This is the moving half of a coupler's shut-off valve: it slides 9 mm back from a fixed stem to let 100 L/min through, and must hold 350 bar inside against air outside, and 1,250 bar without bursting. Taking its closed front end as datum, the stem's 15.45 mm head lies against it, a stem seal on a 12.95 mm land works between 2.5 and 4.6 mm, and the stem thins to 7 mm behind. The mating plug's seal slides from the head onto its outside; a pusher with a 21.5 mm skirt bore must meet it at 8.8 mm; a guide begins at 35.3 mm, where the opening stroke must end, with a 15.5 mm bore, a seal between 38 and 40.4 mm and room to 52.3 mm for the opened sleeve. A spring, 17.4 mm inside and 20.6 mm outside, closes it and needs 25.5 mm between seats. The quantity is 20,000 a year.

Stem head and guide bore settle the outside at 15.45 mm, so the plug's seal crosses without a step. A 13 mm bore fits the stem land and leaves 94 mm² round the 7 mm shank.

The wall is then 1.2 mm. Hoop stress is 205 MPa at 350 bar but 731 MPa at 1,250 bar, above the 650 MPa yield of 42CrMo4 as bought. I therefore harden it to 40 HRC after turning, grind the sealing diameters in one holding, and blacken it.

Pressure on the rear end, between 13 and 15.45 mm, pushes the valve shut with about 1.9 kN.

A 1 mm flange at 8.8 mm meets the pusher and seats the spring. Behind it a 16.8 mm hub centres the spring and ends at 26.3 mm, so it meets the guide after exactly 9 mm. Both ends have tapers: an inner one at the front, 1.5 mm long, for the stem seal, and an outer one at the rear, 1.1 mm long, for the guide seal.

The model, in FreeCAD:

```python
"""Valve sleeve."""

import FreeCAD as App
import Part
from FreeCAD import Vector

FIT = 0.05
EDGE = 0.3
LEAD_D, LEAD_L = 0.8, 1.1  # 20 degree lead-in for a seal
VALVE_D = 15.5
PLUG_ENTRY = 16
FACE_STROKE = PLUG_ENTRY + 1  # the plug goes 1 mm past its locked place
VALVE_STROKE = 9
BODY_AT = 1
FACE_SUNK = 0.5
SEAT_Z = 39
FACE_WEB = 2
FLANGE_W = 1
VALVE_L, VALVE_BORE, VALVE_FLANGE_D, VALVE_HUB_D = 42, 13, 20.8, 16.8
VALVE_LEAD_L = 1.5
NOSE_L = 2
HEAD_W = 1.2
FACE_AT = BODY_AT + FACE_SUNK
VALVE_AT = FACE_AT + HEAD_W
GUIDE_AT = BODY_AT + SEAT_Z - NOSE_L
VALVE_FLANGE_Z = FACE_WEB + FACE_STROKE - VALVE_STROKE - HEAD_W
VALVE_HUB_TO = GUIDE_AT - VALVE_STROKE - VALVE_AT

# (diameter, z)
VALVE_NOSE = [(VALVE_D - FIT, 0), (VALVE_D - FIT, VALVE_FLANGE_Z), (VALVE_FLANGE_D, VALVE_FLANGE_Z)]
VALVE_TAIL = [
    (VALVE_FLANGE_D, VALVE_FLANGE_Z + FLANGE_W), (VALVE_HUB_D, VALVE_FLANGE_Z + FLANGE_W), (VALVE_HUB_D, VALVE_HUB_TO),
    (VALVE_D - FIT, VALVE_HUB_TO), (VALVE_D - FIT, VALVE_L - LEAD_L), (VALVE_D - FIT - LEAD_D, VALVE_L)]
VALVE_INSIDE = [(VALVE_BORE + LEAD_D, 0), (VALVE_BORE, VALVE_LEAD_L), (VALVE_BORE, VALVE_L)]


def rim(shape, d, z):
    """Circular edges of diameter d at height z."""
    return [
        e for e in shape.Edges
        if isinstance(e.Curve, Part.Circle)
        and abs(e.Curve.Radius - d / 2) < 1e-4
        and abs(e.Curve.Center.z - z) < 1e-4
    ]


points = [Vector(d / 2, 0, z) for d, z in VALVE_NOSE + VALVE_TAIL + VALVE_INSIDE[::-1]]
profile = Part.Face(Part.makePolygon(points + points[:1]))
sleeve = profile.revolve(Vector(0, 0, 0), Vector(0, 0, 1), 360)

# outer edge of the nose
sleeve = sleeve.makeFillet(EDGE, rim(sleeve, VALVE_D - FIT, 0))

# lower rim of the flange
sleeve = sleeve.makeChamfer(EDGE, rim(sleeve, VALVE_FLANGE_D, VALVE_FLANGE_Z))

result = sleeve
Part.show(result)
```
